Requirements for the plate that anchors a signal lead at the sloping mouth of an encoder hood and presses a rubber grommet home:

- Origin where the lead's axis crosses the hood's rim; x across, y up the slope.
- Lead 6.5 mm across, with a crimped hexagon ferrule, 8 across flats and 2.5 long, which may stand 0.7 into the grommet.
- Pull of 50 N outward, and twist, must stop at this plate.
- Hood rim: 26 wide, narrowing above y = 2.8 to 19 at y = 7.8.
- Screw holes for 2.2 x 9.5 tapping screws at x = ±9.8, y = 0, 7.5 deep.
- The grommet stands 0.3 proud of the rim and must be pushed flush.
- It lies outside the seal, at about 110 °C. Yearly number: 100,000.

The plate has to stop a ferrule in pull and in twist, so it gets a hexagon pocket rather than a plain hole. The pocket is 8.3 mm across flats and 1.8 deep. The 2.5 mm ferrule then stands 0.7 into the grommet, which holds it against the lip.

That lip is 1.2 mm thick round a 6.8 mm hole. At 50 N its shear is about 50/(π x 8 x 1.2) = 1.7 MPa, little for PBT-GF30 V0. The same resin bears the heat, and injection moulding forms the pocket directly.

The outline is 24 x 12.4 mm, with its upper corners cut back so that it stays inside the narrowing rim. At 3 mm thick it leaves the screws 6.5 mm of grip in their holes. About 3.8 mm of plastic remains between pocket and screw holes. Its flat inner face pushes the grommet flush. The sides have 2° of draft from that face, where the mould parts.

The model, in build123d:

```python
"""Lead plate. Screwed over the hood's mouth. The lead's clamp lies in its hexagon pocket, which takes pull and twist; z runs in along the lead."""

from build123d import *

DRAFT = 1
PLATE_W, PLATE_H, PLATE_T, PLATE_BEVEL, PLATE_SCREW_X = 24, 12.4, 3, 2, 9.8
PLATE_LIP = 1.2
PLATE_BORE = 6.8
PLATE_HOLE_D = 2.4
INSIDE_R = 0.5
CLAMP_AF = 8
CLAMP_PLAY = 0.3
PLATE_SCREWS = [(-PLATE_SCREW_X, 0), (PLATE_SCREW_X, 0)]


def outline(corners, plane=Plane.XY):
    """A face through corners (u, v), or (u, v, radius) where one is rounded."""
    with BuildSketch(plane) as sketch:
        with BuildLine():
            Polyline(*[c[:2] for c in corners], close=True)
        make_face()
        for u, v, radius in (c for c in corners if len(c) == 3):
            fillet(sketch.vertices().sort_by_distance((u, v, 0))[0], radius)
    return sketch.sketch


def hexagon(across_flats, z=0):
    with BuildSketch(Plane.XY.offset(z)) as sketch:
        RegularPolygon(across_flats / 2, 6, major_radius=False)
    return sketch.sketch


def drafted(section, height, angle):
    """A level section drawn up (or down) by height; its sides lean in by angle, or out if that is negative."""
    with BuildPart() as prisms:
        for foot in section.faces():
            with BuildPart() as prism:
                extrude(foot, height, dir=(0, 0, 1))
                sides = prism.faces().filter_by(lambda face: abs(face.normal_at().Z) < 0.5)
                draft(sides, Plane(foot.center(), z_dir=(0, 0, height)), angle)
    return prisms.part


side, top = PLATE_W / 2, PLATE_H / 2
half = [(side, -top, 1.5), (side, top - 1.5 * PLATE_BEVEL, 1.5), (side - PLATE_BEVEL, top, 1.5)]
with BuildPart() as plate:
    add(drafted(outline(half + [(-x, y, r) for x, y, r in half[::-1]]), -PLATE_T, 2 * DRAFT))
    fillet(plate.faces().sort_by(Axis.Z)[0].edges(), INSIDE_R)
    add(drafted(hexagon(CLAMP_AF + CLAMP_PLAY), PLATE_LIP - PLATE_T, DRAFT), mode=Mode.SUBTRACT)
    Hole(PLATE_BORE / 2)
    with Locations(*PLATE_SCREWS):
        Hole(PLATE_HOLE_D / 2)

result = plate.part
```
